- On a robot arm that works beside people, this covers a ring of screws where the arm tube meets a joint. It keeps splashes out and gives hands a soft edge.
- All heights are from the joint's face; the joint is 116 mm across.
- Flange rim: 112 mm across, from 2 to 7 mm up. Below it is a groove 110.2 mm across.
- Twelve screw heads stand on the rim, 7 mm across on a 102 mm circle, with their tops 11 mm up.
- Tube: 86 mm outside, painted.
- It goes onto the tube before the flange is fixed, and stays there for life. For service it is pushed back along the tube by hand and returned, without tools.
- Room: 122 mm across and 30 mm high when fitted.
- 4,000 a year.

It has to stretch, grip and slide back by hand, which asks for an elastomer. I injection mould it in TPE; its small bead strips off the core.

Both gripping bores are moulded about 2% under size: 84.2 mm for the 86 mm tube and 109.6 for the 112 mm rim. That holds it without adhesive. A 0.6 mm bead at the foot snaps into the groove under the rim and stops it creeping up the tube.

The straight band is 10 mm high with a 3.2 mm wall. Inside, the cone starts at 11.2 mm, just above the screw heads, and the collar ends on the tube at 24 mm. The two upper outer corners have 1.5 mm radii for hands; the one at the foot is square.

Moulded, the outside is 116 mm. Stretched over the rim it grows to about 118, so it stands 1 mm proud of the joint. That is inside the limit, though visible.

The part in CadQuery (millimetres):

```python
"""Collar. Covers the arm flange's screws; moulded under size, it is stretched over tube and rim, with its bead behind the rim."""

import cadquery as cq

RADIUS = 58
UPPER_TUBE_R = 43
ARM_FLANGE_R = 56
BEAD = 0.6
BEAD_HEIGHT = 2
COLLAR_BAND, COLLAR_HEIGHT, COLLAR_TOP_R, COLLAR_WALL = 10, 24, 47, 2.8
COLLAR_STRETCH = 0.021


def collar_outline():
    outside = [(RADIUS, 0), (RADIUS - 0.1, COLLAR_BAND), (COLLAR_TOP_R, COLLAR_HEIGHT)]
    lip_r, band_r = (round(r * (1 - COLLAR_STRETCH), 1) for r in (UPPER_TUBE_R, ARM_FLANGE_R))
    inside = [(lip_r - 0.1, COLLAR_HEIGHT), (lip_r, COLLAR_HEIGHT - COLLAR_WALL), (COLLAR_TOP_R - 1, COLLAR_HEIGHT - COLLAR_WALL), (band_r - 0.1, COLLAR_BAND + 1.2),
              (band_r, BEAD_HEIGHT), (band_r - BEAD, BEAD_HEIGHT - 0.2), (band_r + 0.2, 0)]
    return outside, inside


outside, inside = collar_outline()
collar = (
    cq.Workplane("XZ")
    .polyline(outside + inside)
    .close()
    .revolve(360, (0, 0, 0), (0, 1, 0))
    .edges("%CIRCLE")
    .filter(lambda e: any(abs(e.radius() - r) < 0.01 for r, z in outside[1:]))
    .fillet(1.5)
)

result = collar
```
